The throat of our hoist hook needs a safety latch that a gloved thumb can push in. Work from its pivot axis, an M5 screw, with the hook upright.

On the screw, between the latch's sides, sit a hook boss and a spring that together take up to 19.3 mm of width. The coils reach 5.1 mm from the axis. Screw head and nut leave 23.3 mm over the outside. The spring's two legs, 17.7 mm apart, push the latch outward from within.

Shut, it must stop against the inside of the hook's tip, 13 mm toward the tip and 46 mm below the axis, where the tip is rounded and about 14 mm thick. It should centre itself there. Opened about 49°, it stops on the hook's back, which is up to 23.5 mm thick. A 150 N shove must not bend it. It lives outdoors, and we need 20,000 a year.

Sheet steel formed to a channel is stiff enough and cheap at this number: 1.5 mm S355 strip, blanked, formed, pierced through both ears in line and zinc plated.

The ears are 20 mm apart inside and 23 mm outside, which fits both the spring and the screw. Their holes are 5.2 mm, free on the M5. The web's inner face stands 6.5 mm from the axis, clear of the coils, and runs down 47.5 mm to reach the tip. A round dent, 2 mm deep, is pressed into that end. It sits astride the tip and centres the latch.

Below the ears the channel flares to 25 mm inside, so the sides have room beside the hook's back when it is open. They are 7 mm deep and do the stiffening: 150 N on the free end with the ears held is 7.1 Nm, about 200 MPa against a yield of 355. A sideways shove still needs a test.

CAD program (CadQuery, mm):

```python
"""Latch, with the pivot axis as z, y up and x toward the hook's tip.

It is drawn with the web hanging straight down. Shut, it is swung 8.6 degrees from there toward the tip.
"""

import cadquery as cq

SHEET, BEND_R = 1.5, 2.5
WEB_X, LATCH_TOP, LATCH_L = 8, 3.5, 47.5
EAR_W, SKIRT_W, FLARE_Y = 23, 28, (-8, -25)
EAR_R, EAR_HOLE, EAR_BLEND, SKIRT_H, SKIRT_CORNER = 5.5, 5.2, 5, 7, 5
SADDLE_R, SADDLE_DEPTH, SADDLE_BLEND = 6, 2, 8  # the dent in the free end, which sits astride the prong


def channel(inset):
    """The latch's form with its saddle as a solid, running past its ends: the outside (inset 0) or the inside (inset SHEET)."""
    ear, skirt, (y0, y1) = EAR_W / 2 - inset, SKIRT_W / 2 - inset, FLARE_Y
    top, end = 3 * EAR_R, -LATCH_L - 2 * EAR_R
    form = (
        cq.Workplane("YZ", origin=(WEB_X - inset, 0, 0))
        .moveTo(top, ear)
        .lineTo(y0, ear)
        .bezier([((2 * y0 + y1) / 3, ear), ((y0 + 2 * y1) / 3, skirt), (y1, skirt)], includeCurrent=True)
        .lineTo(end, skirt)
        .lineTo(end, -skirt)
        .lineTo(y1, -skirt)
        .bezier([((y0 + 2 * y1) / 3, -skirt), ((2 * y0 + y1) / 3, -ear), (y0, -ear)], includeCurrent=True)
        .lineTo(top, -ear)
        .close()
        .extrude(-(WEB_X + 2 * EAR_R))
        .edges(">X")
        .filter(lambda e: end + 1 < e.Center().y < top - 1)
        .fillet(BEND_R + SHEET - inset)
    )
    saddle = cq.Workplane("YZ", origin=(WEB_X + SADDLE_R - SADDLE_DEPTH, -LATCH_L, 0)).sphere(SADDLE_R + inset)
    return form.cut(saddle).edges("%CIRCLE").edges(">X").fillet(SADDLE_BLEND - inset)


def latch_side():
    """The latch's outline seen along the pivot: a round ear that runs into a low skirt."""
    edge = WEB_X - SKIRT_H
    skirt = (
        cq.Workplane()
        .box(WEB_X + 1 - edge, LATCH_L + LATCH_TOP, 2 * SKIRT_W, centered=(False, False, True))
        .translate((edge, -LATCH_L, 0))
    )
    return (
        cq.Workplane()
        .circle(EAR_R)
        .extrude(SKIRT_W, both=True)
        .union(skirt)
        .edges("|Z")
        .filter(lambda e: 0 < e.Center().x < WEB_X and abs(e.Center().y) < EAR_R)
        .fillet(EAR_BLEND)
        .edges("|Z")
        .edges("<Y")
        .edges("<X")
        .fillet(SKIRT_CORNER)
    )


result = (
    channel(0)
    .cut(channel(SHEET))
    .intersect(latch_side())
    .cut(cq.Workplane().circle(EAR_HOLE / 2).extrude(SKIRT_W, both=True))
)
```
